We need the turning disc of a dry, power-off holding brake. It is squeezed between a sliding steel plate and a fixed one with 127 N, and must hold at least 1.3 Nm. Expect a friction of about 0.4 on steel and up to 100 °C.

The disc rides on a square steel hub, 18 mm across flats with 2 mm corner radii. Measured from the sliding plate's face, the hub covers 0.3 to 7.3 mm; its first 0.6 mm is chamfered. The disc must float along it, and is pushed on blind with that chamfered end of the hub entering first. The fixed plate is 2.4 mm thick with a 31.5 mm bore, and its distance will be set to your disc. Fixed posts limit the disc to 41 mm across, and other parts begin 5.5 mm from the sliding plate's face. Fifty thousand a year.

For a given squeeze, torque grows with radius, so the disc should rub only near its rim. I make it 40.4 mm across, with a rubbing ring from 33 mm outward and 0.3 mm of relief inside it on both faces. Mean radius is 18.4 mm, so it holds 2 × 0.4 × 127 × 0.0184 = 1.87 Nm. It still holds 1.3 Nm at friction 0.28. Pressure on the ring is 127 / 427 = 0.3 MPa.

The ring is 2.5 mm thick, too little to drive on alone. A 28 mm boss passes through the fixed plate's bore and ends 4.9 mm from the sliding plate, which gives 3.4 mm of full contact on the hub. The square hole is 18.08 mm: enough to float, with little backlash. A 0.6 mm lead-in at the boss's end helps it find the hub.

The material is a phenolic, hot pressed to shape. The ring is then faced on both sides and the square broached, because pressing alone would not hold these fits.

The part in FreeCAD (millimetres):

```python
"""Friction disc. Bears on a ring at its rim only. Its boss floats on the square hub, with a lead-in toward it; stock is what facing and broach take"""

import FreeCAD as App
import Part
from FreeCAD import Vector

DISC_T = 2.5
DISC_D, DISC_FACE_BORE, DISC_RELIEF, DISC_BOSS_D, DISC_BOSS_H = 40.4, 33, 0.3, 28, 2.4
HUB_AF = 18
HUB_CORNER = 2
HUB_PLAY = 0.08
HUB_LEAD = 0.6


def half_section(corners):
    """The sketch of a turned shape."""
    points = [Vector(r, 0, z) for r, z in corners]
    return Part.Face(Part.makePolygon(points + points[:1]))


def hub_square(grow=0, z=0):
    radius = HUB_CORNER + grow
    c = HUB_AF / 2 + grow - radius
    centres = [(c, c), (-c, c), (-c, -c), (c, -c)]
    arcs = [Part.makeCircle(radius, Vector(x, y, z), Vector(0, 0, 1), 90 * k, 90 * k + 90)
            for k, (x, y) in enumerate(centres)]
    edges = []
    for k, arc in enumerate(arcs):
        following = arcs[(k + 1) % 4]
        edges += [arc, Part.makeLine(arc.Vertexes[-1].Point, following.Vertexes[0].Point)]
    return Part.Wire(edges)


stock = 0

rim, face, boss, lean, top, hole = DISC_D / 2, DISC_FACE_BORE / 2, DISC_BOSS_D / 2, DISC_RELIEF + stock, DISC_T + DISC_BOSS_H, HUB_PLAY / 2 - stock / 2
section = half_section([(0, DISC_RELIEF), (face - DISC_RELIEF, DISC_RELIEF), (face + stock, DISC_RELIEF - lean), (rim, -stock), (rim, DISC_T + stock),
                        (face + stock, DISC_T + stock), (face - DISC_RELIEF, DISC_T - DISC_RELIEF), (boss + 0.3, DISC_T - DISC_RELIEF), (boss, top), (0, top)])
disc = section.revolve(Vector(0, 0, 0), Vector(0, 0, 1), 360)
disc = disc.cut(Part.Face(hub_square(hole)).extrude(Vector(0, 0, top)))
lead = Part.makeLoft([hub_square(hole, top - HUB_LEAD - stock / 2), hub_square(HUB_PLAY / 2 + HUB_LEAD, top)], True, True)
disc = disc.cut(lead)

result = disc
Part.show(result)
```
